- Lower half of an antenna tracker's base; the whole unit stands on a camera tripod through it.
- Datum: pan axis; z from the tripod face, y toward the panel.
- Tripod stud, up to 9.5 long, at y −3.5, in a steel insert: M10 x 1, 8 long, flange 12 x 1. Locating pin: 5 mm hole at y −17.5.
- Load: 10 N, 0.8 N m tipping, 2 N m twist.
- Upper shell at z 32: radius 24, sides to y 48; M3 threads at (±20.2, −6.6), (±21, 32); 2.5 mm dowels at (±21, 36.5).
- Panel at y 48: M3 at x ±20, z 4; its posts, 43.8 across, fit between the side walls.
- Motor, 35 square, centred at y 21.25, underside z 6.5; 3.3 mm leads pass beside it.
- Main board at y 44.9–46.5: lower edge z 2.4, but 7.9 beyond x ±16.1.
- 500 a year; rain that enters must drain.

The shell joins a tripod screw to a thin-walled box, and 500 a year do not carry a casting tool. I mill it from a 6061-T6 billet and anodise it. The walls are 2 mm, which leaves 44 mm inside for the panel's posts. The room is 30 mm deep, so its corners have a radius of 5.3 mm: a 10 mm cutter reaches the floor at three diameters.

The tripod boss stands just ahead of the motor. It is 13 mm high, and its blind hole of 11.2 mm takes the stud and leaves 1.8 mm closed above. A rib 7.5 mm high backs the locating hole.

The floor is 2 mm under the motor and 3.6 mm ahead of it and round the screws. The heads sit in recesses 2.1 mm deep, open at the side, with at least 1.5 mm of metal above them. Corner blocks 7.5 mm high hold threads 7 mm deep for the panel's screws. Three 6 mm holes drain the floor. Surface tension at a 2 mm hole would bear up to 4 x 0.072 / 0.002 = 144 Pa, or 14.7 mm of water; less the 2 mm floor and a 1 mm drop under it, nearly 12 mm could stand inside, and the main board's edge is only 0.4 mm above the floor. At 6 mm it bears 48 Pa, or 4.9 mm, which the floor and a 3 mm drop use up. The front holes leave 1.2 mm of metal beside the screws' recesses.

CAD program (CadQuery, mm):

```python
"""Lower shell."""

from math import radians, tan
import cadquery as cq

PITCH = {2: 0.4, 2.5: 0.45, 3: 0.5}
CLEAR = {2: 2.4, 3: 3.4}
PRESS = 0.02  # a reamer this much under size gives a press fit, this much over a slip fit
BASE_W, BASE_L = 48, 48
BASE_R = BASE_W / 2
SEAM_Z = 32
WALL = 2
SHELL_SCREWS = [(s * x, y) for x, y in ((20.2, -6.6), (21, 32)) for s in (1, -1)]
SHELL_RECESS_W, SHELL_RECESS_DEPTH = 7, 2.1
BOSS_R = 3
COVER_R = 5
LOWER_CORNER_R = 5.3
DOWEL_D = 2.5
DOWEL_HOLE = 4.5
DOWELS = [(21, 36.5), (-21, 36.5)]
BLOCK_X, BLOCK_Y, BLOCK_H, PANEL_THREAD = 16.5, 39, 7.5, 7  # corner blocks for the panel's screws
COVER_H = 3.6
TRIPOD_Y, TRIPOD_BOSS_H, TRIPOD_BOSS_R, TRIPOD_PAD_R = -3.5, 13, 6.4, 6.7  # under the column and ahead of the motor
TRIPOD_DEPTH = 11.2  # blind, with room for a stud 3/8 inch long
INSERT_D = 10
INSERT_PITCH = 1
INSERT_FLANGE_D = 12
INSERT_FLANGE_T = 1
INSERT_SEAT_D, INSERT_SEAT_DEPTH = INSERT_FLANGE_D + 0.2, INSERT_FLANGE_T + 0.1
DRAINS, DRAIN_D = [(13, -9.5), (-13, -9.5), (0, 41.5)], 6  # so wide that surface tension holds no water back in them
PEG_D, PEG_DEPTH, PEG_OFFSET = 5, 4.5, 14  # hole for the tripod's locating pin, ISO 1222
PANEL_SCREW_INSET = 4
PANEL_SCREWS = [(s * (BASE_R - PANEL_SCREW_INSET), PANEL_SCREW_INSET) for s in (1, -1)]


def turned(points):
    """A body of revolution about z through (radius, z) points."""
    return cq.Workplane("XZ").polyline(points).close().revolve(360, (0, 0, 0), (0, 1, 0))


def drill_depth(size, thread):
    """Depth of a blind thread's core hole, to its full diameter."""
    return thread + 1.6 * PITCH[size]


def drill_point(d):
    return d / 2 / tan(radians(59))


def tapped_hole(size, thread):
    """A blind thread that runs down from z = 0, with its core hole and the drill's point."""
    core, deep = size - PITCH[size], drill_depth(size, thread)
    return turned([(0, 0), (size / 2, 0), (size / 2, -thread), (core / 2, -thread), (core / 2, -deep), (0, -deep - drill_point(core))])


def drilled_hole(d, depth):
    return turned([(0, 0), (d / 2, 0), (d / 2, -depth), (0, -depth - drill_point(d))])


def rounded_in(sketch, radius):
    """The part of a pocket that a cutter of this radius reaches."""
    reached = []
    for face in sketch.faces().vals():
        outline = cq.Wire.assembleEdges(face.outerWire().Edges())
        for core in outline.offset2D(-radius):
            reached.extend(core.offset2D(radius))
    return cq.Workplane().newObject(reached).toPending()


def base_outline(inset=0, length=BASE_L):
    r = BASE_R - inset
    return (
        cq.Workplane()
        .moveTo(-r, 0)
        .threePointArc((0, -r), (r, 0))
        .lineTo(r, length)
        .lineTo(-r, length)
        .close()
    )


def shell_room(corner, covers=False, blocks=False, tripod_pad=False):
    """A level of the room in the shell, open toward the panel."""
    room = cq.Sketch().face(base_outline(WALL, BASE_L + 12).val())
    room.push(SHELL_SCREWS).circle(COVER_R if covers else BOSS_R, mode="s")
    if covers:
        room.push([(0, TRIPOD_Y + TRIPOD_BOSS_R + 1 - BASE_L / 2)]).rect(BASE_W, BASE_L, mode="s")
    for dowel, screw in zip(DOWELS, SHELL_SCREWS[2:]):
        room.push([(dowel[0], (dowel[1] + screw[1]) / 2)]).slot(dowel[1] - screw[1], 2 * BOSS_R, 90, mode="s")
    if blocks:
        block = cq.Sketch().rect(20, 30).vertices().fillet(BOSS_R).reset()
        room.push([(s * (BLOCK_X + 10), BLOCK_Y + 15) for s in (1, -1)]).face(block, mode="s")
    if tripod_pad:
        room.push([(0, TRIPOD_Y)]).circle(TRIPOD_PAD_R, mode="s")
        room.push([(0, TRIPOD_Y - BASE_R / 2)]).rect(PEG_D + 2 * WALL, BASE_R, mode="s")
    return rounded_in(room.reset().clean(), corner).extrude(SEAM_Z)


def tripod_boss():
    return cq.Workplane().center(0, TRIPOD_Y).circle(TRIPOD_BOSS_R).extrude(SEAM_Z)


def screw_recesses():
    """Recesses for the heads of the shell screws, open at the side."""
    return (
        cq.Workplane()
        .pushPoints([(x * (1 + 4 / abs(x)), y) for x, y in SHELL_SCREWS])
        .slot2D(8 + SHELL_RECESS_W, SHELL_RECESS_W)
        .extrude(SHELL_RECESS_DEPTH)
    )


def lower_levels():
    """Floor height and room of each level of the lower shell."""
    return [(TRIPOD_BOSS_H, shell_room(LOWER_CORNER_R)),
            (BLOCK_H, shell_room(LOWER_CORNER_R).cut(tripod_boss())),
            (COVER_H, shell_room(LOWER_CORNER_R, blocks=True, tripod_pad=True)),
            (WALL, shell_room(LOWER_CORNER_R, covers=True, blocks=True))]


def holes(points, d, depth):
    """Round holes that run up from the shell's underside."""
    return cq.Workplane().pushPoints(points).circle(d / 2).extrude(depth)


shell = base_outline().extrude(SEAM_Z)
for floor, room in lower_levels():
    shell = shell.cut(room.translate((0, 0, floor)))
shell = shell.cut(screw_recesses())
shell = shell.cut(holes(SHELL_SCREWS, CLEAR[3], SEAM_Z))
for x, y in DOWELS:
    shell = shell.cut(drilled_hole(DOWEL_D - PRESS, DOWEL_HOLE).translate((x, y, SEAM_Z)))
for d, depth in ((INSERT_SEAT_D, INSERT_SEAT_DEPTH), (INSERT_D, TRIPOD_DEPTH - 1.6 * INSERT_PITCH), (INSERT_D - INSERT_PITCH, TRIPOD_DEPTH)):
    shell = shell.cut(holes([(0, TRIPOD_Y)], d, depth))
shell = shell.cut(holes(DRAINS, DRAIN_D, COVER_H))
shell = shell.cut(holes([(0, TRIPOD_Y - PEG_OFFSET)], PEG_D, PEG_DEPTH))
for x, z in PANEL_SCREWS:
    shell = shell.cut(tapped_hole(3, PANEL_THREAD).rotate((0, 0, 0), (1, 0, 0), -90).translate((x, BASE_L, z)))

result = shell
```
